A lidar of 0.8 kg on top of a vehicle's mast must be levelled by up to 2 degrees fore and aft, and come back to the same heading after removal. Its base is 103 mm across, with a 1/4-20 thread in the middle and two 4 mm pin holes, 44.45 mm ahead of and behind it. The mast ends in two upright plates, 123.2 mm over their outer faces. Each has M5 threads 45 mm ahead of and behind the lidar's axis, 23 mm below its base, and its upper edge lies 10 mm below the base. Bumps reach 5 g. Outdoor use; 200 a year.

A U-shaped sheet turned upside down fits over the two uprights and gives the lidar a flat seat 118 mm wide between the bends and 124 mm long. It is laser-cut and bent from 3 mm 5052, which bends at an inside radius of 3 mm without cracking. The load is only about 40 N.

Inside it is 124 mm wide, 0.4 mm free on each side, which the screws close.

The legs pivot on the rear screws in 5.5 mm holes. In front, upright slots of 12 x 6 mm let the M5 screws move 3.5 mm each way. Over 90 mm that is 2.2 degrees. The uprights end 7 mm under the sheet, so they do not touch it when it tilts.

Two holes of 3.98 mm hold press-in pins for the lidar's base, so its heading does not depend on the middle screw. A laser can miss this press fit by 0.1 mm, so it cuts these two at 3.7 mm and they are reamed to size. That screw has a free hole of 6.8 mm.

The model, in CadQuery:

```python
"""Lidar bracket. It pivots on its rear screws; the front ones clamp in slots."""

import cadquery as cq

CLEAR = {3: 3.4, 4: 4.5, 5: 5.5, 6: 6.6, 8: 9, 10: 10.5, 16: 17}
DOWEL_GRIP = 0.02
TILT_W = 130
TILT_L = 124
TILT_LEG = 35
TILT_T = 3
LIDAR_Z = 1315
TILT_SCREW_Y = 45
TILT_SCREW_Z = 1292
LIDAR_PINS, LIDAR_HOLE = 88.9, 6.8  # puck lidar base: 1/4-20 UNC between two pin holes
LIDAR_PIN_D = 4

half, low = TILT_W / 2, TILT_SCREW_Z - LIDAR_Z

inside = (
    cq.Workplane("XY", origin=(0, 0, -TILT_LEG))
    .box(TILT_W - 2 * TILT_T, TILT_L, TILT_LEG - TILT_T, centered=(True, True, False))
    .edges("|Y and >Z")
    .fillet(TILT_T)
)
pivots = cq.Workplane("YZ").moveTo(-TILT_SCREW_Y, low).circle(CLEAR[5] / 2).extrude(half, both=True)
slots = cq.Workplane("YZ").moveTo(TILT_SCREW_Y, low).slot2D(12, 6, 90).extrude(half, both=True)

part = (
    cq.Workplane("XY", origin=(0, 0, -TILT_LEG))
    .box(TILT_W, TILT_L, TILT_LEG, centered=(True, True, False))
    .edges("|Y and >Z")
    .fillet(2 * TILT_T)
    .cut(inside)
    .cut(pivots)
    .cut(slots)
    .faces(">Z")
    .workplane(origin=(0, 0, 0))
    .hole(LIDAR_HOLE)
    .pushPoints([(0, LIDAR_PINS / 2), (0, -LIDAR_PINS / 2)])
    .hole(LIDAR_PIN_D - DOWEL_GRIP)
)

result = part
```
